- Raised cover for one half of a machine's long side; two per machine, 400 a year.
- It lies on a flat panel 1999 mm long. Datum: the panel's middle at floor level, seen from outside.
- At the left end, x -999.5, a mirrored cover continues the line across a 1 mm joint. The right end is the machine's corner.
- The panel's lower edge is 190 mm high, and its face is flat from 196 up to 665.
- M6 screws come from behind at x -880, 0 and 880, at heights 225 and 285.
- Moving cables pass outside the wall: stay within 25 mm of the panel.
- On one side of the machine a fixed socket plate stands nearer: its edge is 21 mm off the panel, at x 285 to 290 and up to 453 mm high.
- Feet and trolleys will knock it.

Knocks come low down, so a band from 197 to 355 mm high runs the whole length and covers all six screws. At the machine's corner it rises to 657 as an ear. The left end is cut square at x -999.5, where the mirrored cover meets it; the right end stops at 995, just short of the panel's.

Every edge is folded back by 20 mm. The face stands clear of the panel for threaded bosses, and still 5 mm inside the cables' limit. These returns also stiffen a face almost 2 m long in 1.5 mm DC01.

The band starts 7 mm above the panel's lower edge. At 190 its lower return would lie over the panel's bottom bend, 2 mm short of touching it, and the edge that is knocked most would have no backing between the bosses. At 197 the return bears on the panel's flat face. The mirrored cover, and those round the machine's corners, must start at 197 too, so that the line runs on.

The face clears the socket plate by only 1 mm, less than welds and folds scatter. The plate's designer is asked to cut its near edge back by 5 mm, from 185 mm high upward, which leaves 6.

The bends have a 4.5 mm inner radius, from a wider die. At the one inner corner the flanges stop 12 mm short, because they would overlap in the flat blank.

CAD program (CadQuery, mm):

```python
"""Right hand surround."""

import math
import cadquery as cq

THIN = 1.5
PANEL_R = 4.5  # the long panels are bent on a wider die
GREEN_LOW = 197  # the lower return bears on the panel's flat face, which begins at 196
PANEL_L = 1999
PROUD, GREEN_TOP = 20, 657  # the green surrounds are raised pans
SIDE_GREEN = dict(end=1995, top=1830, foot=1600, band=355)  # from the middle of the 1 mm joint, 1000 left of the datum: end, top and foot of the slope; height of the band
Y = cq.Vector(0, 1, 0)


def side_outline():
    end, top, foot = (SIDE_GREEN[k] - (PANEL_L + 1) / 2 for k in ("end", "top", "foot"))
    band = SIDE_GREEN["band"]
    return [
        (-PANEL_L / 2, GREEN_LOW),
        (end, GREEN_LOW),
        (end, GREEN_TOP),
        (top, GREEN_TOP),
        (foot, band),
        (-PANEL_L / 2, band),
    ]


def flange(start, way, length):
    """A bend and its return, from the edge of the flat sheet back to y = 0."""
    r, back = PANEL_R, PANEL_R + THIN
    s = math.sqrt(0.5)
    return (
        cq.Workplane(cq.Plane(origin=start, xDir=Y.cross(way), normal=way))
        .moveTo(0, 0)
        .threePointArc((back * s, back - back * s), (back, back))
        .lineTo(back, PROUD)
        .lineTo(r, PROUD)
        .lineTo(r, back)
        .threePointArc((r * s, back - r * s), (0, THIN))
        .close()
        .extrude(length)
    )


outline = side_outline()
n = len(outline)
p = [cq.Vector(x, -PROUD, z) for x, z in outline]
ways = [(p[(k + 1) % n] - p[k]).normalized() for k in range(n)]

# corners of the flat sheet, inside the bends, and the relief of the flanges at each
corners, relief = [], []
for k in range(n):
    a, b = ways[k - 1], ways[k]
    turn = -a.cross(b).dot(Y)
    corners.append(p[k] + (b - a) * ((PANEL_R + THIN) / turn))
    hollow = PROUD * math.tan(math.acos(a.dot(b)) / 2) if turn < 0 else 0
    relief.append(math.ceil(hollow + THIN))

part = (
    cq.Workplane("XZ", origin=(0, -PROUD, 0))
    .polyline([(c.x, c.z) for c in corners])
    .close()
    .extrude(-THIN)
)
for k in range(n):
    following = (k + 1) % n
    start = corners[k] + ways[k] * relief[k]
    end = corners[following] - ways[k] * relief[following]
    part = part.union(flange(start, ways[k], (end - start).Length))

result = part
```
